A chip conveyor is pushed under a machine tool on four side rollers, each a sealed ball bearing on the end of a lever. The pin to be designed joins bearing and lever.

- Lever: 10 mm steel plate with a 16 mm hole. Its back swings close to the trough's wall, so nothing may stand out there.
- Bearing: 6304-2RS, 20 x 52 x 15 mm. Its inner face lies 2 mm from the lever's outer face.
- A washer of 26 x 5 mm with a 13 mm bore and a thin M12 nut, 6 mm high, hold the bearing's inner ring. The outer ring must turn freely.
- The tunnel's side is 44 mm from the lever's outer face.
- Load: an estimated 2.5 kN across the bearing's middle.
- Coolant with abrasive fines runs over it.
- Yearly need: 240.

The pin is turned from S355 bar, which can be welded into the lever. The welded end is made first. Bearing seat, shoulder and thread then follow in one set-up, so the bearing sits square.

A 15.8 mm spigot goes 7 mm into the 10 mm plate. The remaining 3 mm take a plug weld from behind, dressed flush because nothing may stand out there. The collar needs no bead, and stays a clean shoulder.

That collar is 27 mm across and 2 mm thick. It touches only the bearing's inner ring and keeps the outer one off the lever. The 20 mm seat ends 0.5 mm inside the bearing's outer face, so the washer clamps the ring and not the pin.

The M12 end reaches 30 mm from the lever, 2 mm past the nut and 14 mm short of the tunnel's side. At the lever's face the load bends the spigot with 2,500 N x 9.5 mm / 387 mm³ = 61 MPa.

The model, in CadQuery:

```python
"""Roller pin. Seat for a 6304 bearing, with an M12 end. It is plug-welded in the lever's back and dressed flush; the collar has no bead."""

import cadquery as cq

LEVER_T = 10
PIN_COLLAR, PIN_SEAT_END, PIN_END, PLUG_WELD = 2, 16.5, 30, 3
BOLT = 12

pin = (
    cq.Workplane("XZ")
    .polyline([
        (0, PLUG_WELD - LEVER_T),
        (14 / 2, PLUG_WELD - LEVER_T),
        (15.8 / 2, PLUG_WELD + 1 - LEVER_T),
        (15.8 / 2, 0),
        (27 / 2, 0),
        (27 / 2, PIN_COLLAR),
        (20 / 2, PIN_COLLAR),
        (20 / 2, PIN_SEAT_END - 1),
        (19 / 2, PIN_SEAT_END),
        (BOLT / 2, PIN_SEAT_END),
        (BOLT / 2, PIN_END - 1.2),
        (BOLT / 2 - 1.2, PIN_END),
        (0, PIN_END),
    ])
    .close()
    .revolve(360, (0, 0, 0), (0, 1, 0))
)

result = pin
```
